A breaker's front cover has a port in its lower left corner that needs closing. Datum: middle of the port, on the front cover's face; X right, Y up, Z forward.
- Recess for the part: X −25 to 25.5, Y −11.75 to 9.75, with its floor at Z −1.3. It is open below, at the cover's lower edge. Above Y −6.75 its floor ends at X 24.5, at a window, and the trip unit's lid stands there from X 24.8. The part lies flush with the face.
- Port: 33 mm wide and 10.5 mm high. Its walls run back to Z −8 and end there in a free edge.
- It goes in by hand without tools, and comes out again with a small screwdriver, unbroken.
- It must not feed a fire.
- We need 10,000 a year.

Closing a port flush, by hand and without loose screws, calls for a snap fit. I injection-mould the cover in flame-retardant polycarbonate, which bends far enough for one.

The plate measures 49 x 21.2 mm. It leaves gaps of 0.3 mm at the left and above, 0.5 mm to the lid and 1.2 mm in the corner below the lid, and ends flush with the cover's lower edge. At 1.3 mm it is as thick as the recess is deep.

Two hooks, each 8 mm wide, reach through the port and catch behind its upper and lower edges by about 0.4 mm. They are 1.3 mm thick at the root and bend over some 7.2 mm, so the strain is 1.5 × 1.3 × 0.42 / 7.2² = 1.6 %, which polycarbonate stands repeatedly. The barbs slope on both sides: one slope guides them in, the other lets them slip out when the plate is prised. A square barb would hold until it broke.

A notch 6 mm wide in the left edge admits the screwdriver. Alone it would give the blade nothing to lift, for it runs straight down to the recess's floor, on which the plate lies flat. So the plate's back is bevelled at the notch's inner end, 5 mm wide, 0.8 mm high and 1.5 mm deep. That leaves an edge 0.5 mm thick, and a blade 3 mm wide and 0.5 mm thick reaches under it.

The model, in FreeCAD:

```python
"""Blank cover.

The axes run as in the brief, but from another origin: the middle of the port
lies at X -65.5, Y -95.25, and the front cover's face at Z 110.
"""

import math

import FreeCAD as App
import Part
from FreeCAD import Vector

DRAFT = 0.6
COVER_H = 107
FRONT = 110
BLANK, PORT, BLANK_Z, PORT_Z = (-90.5, -41, -COVER_H, -85.5), (-82, -49, -100.5, -90), 108.7, 102


def block(x0, x1, y0, y1, z0, z1, draft=DRAFT):
    """A block from z0 to z1, narrowing as it goes."""
    inset = abs(z1 - z0) * math.tan(math.radians(draft))
    low, high = (0, inset) if z1 > z0 else (inset, 0)
    # a wedge narrows along y, so it is drawn lying down and then stood up
    wedge = Part.makeWedge(
        x0 + low, min(z0, z1), -y1 + low, -y1 + high, x0 + high,
        x1 - low, max(z0, z1), -y0 - low, -y0 - high, x1 - high,
    )
    return wedge.rotated(Vector(0, 0, 0), Vector(1, 0, 0), 90)


x0, x1, y0, y1 = BLANK
cover = block(x0 + 0.3, x1 - 0.2, y0, y1 - 0.3, BLANK_Z, FRONT)
cover = cover.cut(block(x0, x0 + 3, -100.5, -94.5, FRONT, BLANK_Z))  # notch for a screwdriver
bevel = [(x0 + 1.5, BLANK_Z), (x0 + 4.5, BLANK_Z), (x0 + 1.5, BLANK_Z + 1.6)]  # lets its blade in under the plate
points = [Vector(u, -100, z) for u, z in bevel]
cover = cover.cut(Part.Face(Part.makePolygon(points + points[:1])).extrude(Vector(0, 5, 0)))

hooks = []  # snap hooks, whose ramps let go when it is prised
x = (PORT[0] + PORT[1]) / 2 - 4
for y, s in ((PORT[2] + 0.15, -1), (PORT[3] - 0.15, 1)):
    hook = [(0, BLANK_Z), (0, PORT_Z + 0.05), (0.5, PORT_Z - 0.5), (0.5, PORT_Z - 0.7), (-0.2, PORT_Z - 2.2), (-1.1, PORT_Z - 2.2), (-1.3, BLANK_Z)]
    points = [Vector(x, y + s * out, z) for out, z in hook]
    hooks.append(Part.Face(Part.makePolygon(points + points[:1])).extrude(Vector(8, 0, 0)))

result = cover.multiFuse(hooks).removeSplitter()
Part.show(result)
```
